- Gas-side half of a capacitance pressure cell. It holds the rim of a thin diaphragm and admits the process gas beneath it.
- Diaphragm, above: alumina, 38 mm across and 0.25 mm thick, free over the middle 30 mm. A fired glass seal 25 µm thick joins its rim to this plate. Gas lifts its centre by 4.1 µm at full scale, so the rim must stay flat and still.
- Gas inlet, below, on the axis: a Kovar stub with a 4.9 mm spigot, 3 mm long, and a 9 mm flange, brazed on.
- A soft sponge ring, 18 to 39.8 mm across, lies under the plate.
- Pressure: room air outside; inside, vacuum to 2.6 bar absolute.
- Chlorine, oxygen plasma and deposits at 100 °C; vacuum tight.
- Must pass into a 40 mm oven bore with room to spare all round.
- One per cell, 3,000 cells a year.

A diaphragm that moves only 4.1 µm needs a mount that neither expands differently nor bends. I make the plate of alumina like the diaphragm, pressed, fired and lapped flat. Alumina also stands up to chlorine and plasma.

It is 38 mm across, as the diaphragm is, which leaves 1 mm a side in the oven. A recess 30 mm across and 0.5 mm deep frees the diaphragm's middle and lets gas reach all of it. The land outside is 4 mm wide and carries the glass seal.

At 5 mm thick, 4.5 mm remains under the recess. With vacuum inside, room air bows that by about 4.3 × 10⁵ × 0.015⁴ / (64 × 2,970) = 0.11 µm (the 4.3 is for a rim free to tilt), small beside the diaphragm's travel. At 2.6 bar the stress is 1.24 × 0.16 × (15 / 4.5)² = 2 MPa, and about double at the inlet hole's edge.

The inlet hole is 5 mm, so the spigot has 0.05 mm a side. A 0.3 mm chamfer at the underside clears the corner where spigot meets flange.

The part in CadQuery (millimetres):

```python
"""Lower plate."""

import cadquery as cq

CELL_D = 38
SPAN_D = 30
PLATE_T = 5
RECESS = 0.5
PORT_D = 5

plate = (
    cq.Workplane("XY")
    .circle(CELL_D / 2)
    .extrude(PLATE_T)
    .faces(">Z")
    .workplane()
    .cboreHole(PORT_D, SPAN_D, RECESS)
    .faces("<Z")
    .edges(cq.selectors.RadiusNthSelector(0))
    .chamfer(0.3)
)

result = plate
```
